On a fixed 2.0 mm steel pin in a servo's gear train, this pinion turns at about 4,600 rpm and passes 0.044 N m at stall from an acetal wheel to a steel one. With the top of the brass bush it rests on as zero, the acetal wheel's web lies from 0.1 to 1.0 and is pushed on from below; the steel wheel, 49 teeth of module 0.3, 25 degrees and -0.45 shift, stands 9.0 away and spans 1.4 to 2.7; and another gear on the same pin rests on this one at 3.1. It runs greased, and 20,000 are wanted each year.

The centres leave 11 teeth, shifted by +0.45 against the wheel's -0.45. At stall they carry 0.044 / 0.00165 = 27 N.

The root circle is 2.82 across and the bore 2.01, so only 0.4 of steel lies under each tooth. Tempered 42CrMo4 stays tough there. It is turned from bar, reamed and hobbed, with no later hardening to close the bore. The bore runs on the pin with 0.01 of play.

The lower 1.0 is a stub: the same teeth turned down from 4.1 to 3.7. It keys into the acetal web, which stops against the full teeth above. One hobbing pass cuts both, so stub and gear are in line. A 0.3 lead-in starts the press.

The length of 3.1 sets the height of the gear above. Bore edges are broken by 0.1.

The model, in CadQuery:

```python
"""First pinion."""

import math
import cadquery as cq

LEAD_IN = 0.3
PRESSURE_ANGLE = 25
FIRST_PINION = (0.3, 11, 0.45, 4.1, 0.02)  # module, teeth, shift, tip, backlash
PIN_D, RUNNING_PLAY = 2.0, 0.01  # the plain centre pin is a push fit in its bushes, so its two gears take the oversize reamer
GEAR_BORE = PIN_D + RUNNING_PLAY
FIRST_STUB_D = 3.7
EDGE = 0.1  # broken edges on gears and bushes
FACE_GAP = 0.4
BUSH_H = 1.6
LOWER_BUSH_Z = 22.4
FIRST_WHEEL_Z = 23.1
FIRST_WHEEL_H = 1.9
SECOND_WHEEL_H = 1.3
FIRST_PINION_Z = LOWER_BUSH_Z + BUSH_H
SECOND_WHEEL_Z = FIRST_WHEEL_Z + FIRST_WHEEL_H + FACE_GAP
THIRD_PINION_Z = SECOND_WHEEL_Z + SECOND_WHEEL_H + FACE_GAP


def tan(degrees):
    return math.tan(math.radians(degrees))


def polar(radius, radians):
    return radius * math.cos(radians), radius * math.sin(radians)


def teeth_sketch(gear):
    """Involute teeth with round roots, the first one on +x."""
    module, teeth, shift, tip, backlash = gear
    pitch_r = module * teeth / 2
    base_r = pitch_r * math.cos(math.radians(PRESSURE_ANGLE))
    tip_r = tip / 2
    root_r = pitch_r + (shift - 1.25) * module
    foot_r = max(base_r, root_r + 0.3 * module)
    thickness = module * (math.pi / 2 + 2 * shift * tan(PRESSURE_ANGLE)) - backlash
    step = 2 * math.pi / teeth

    def roll(radius):
        return math.sqrt((radius / base_r) ** 2 - 1)

    def flank(middle, side):
        """Five points of the involute, for two arcs."""
        rolls = [roll(foot_r) + (roll(tip_r) - roll(foot_r)) * k / 4 for k in range(5)]
        at_base = thickness / (2 * pitch_r) + roll(pitch_r) - math.atan(roll(pitch_r))
        return [polar(base_r * math.hypot(1, t), middle + side * (at_base - t + math.atan(t))) for t in rolls]

    way = []
    for k in range(teeth):
        middle = k * step
        rising, falling = flank(middle, -1), flank(middle, 1)
        way += [*rising, polar(tip_r, middle), *falling[::-1], polar(root_r, middle + step / 2)]
    way.append(way[0])

    sketch = cq.Workplane("XY").moveTo(*way[0])
    for k in range(1, len(way), 2):
        sketch = sketch.threePointArc(way[k], way[k + 1])
    return sketch.close()


def turned(outline):
    """A solid of revolution about z through (radius, z) corners."""
    return cq.Workplane("XZ").polyline(outline).close().revolve(360, (0, 0, 0), (0, 1, 0))


def stub_and_teeth(gear, stub_d, shoulder, end):
    """A pinion's turned rim as (radius, z) corners: a stub with its lead-in up to the shoulder, then full teeth."""
    tip, stub = gear[3] / 2, stub_d / 2
    return [(stub - LEAD_IN, 0), (stub, LEAD_IN), (stub, shoulder), (tip, shoulder), (tip, end - EDGE), (tip - EDGE, end)]


FIRST_PINION_H = THIRD_PINION_Z - FIRST_PINION_Z
bore_r = GEAR_BORE / 2
FIRST_BLANK = [
    (bore_r, EDGE),
    (bore_r + EDGE, 0),
    *stub_and_teeth(FIRST_PINION, FIRST_STUB_D, FIRST_WHEEL_Z + FIRST_WHEEL_H - FIRST_PINION_Z, FIRST_PINION_H),
    (bore_r + EDGE, FIRST_PINION_H),
    (bore_r, FIRST_PINION_H - EDGE),
]

result = teeth_sketch(FIRST_PINION).extrude(FIRST_PINION_H).intersect(turned(FIRST_BLANK))
```
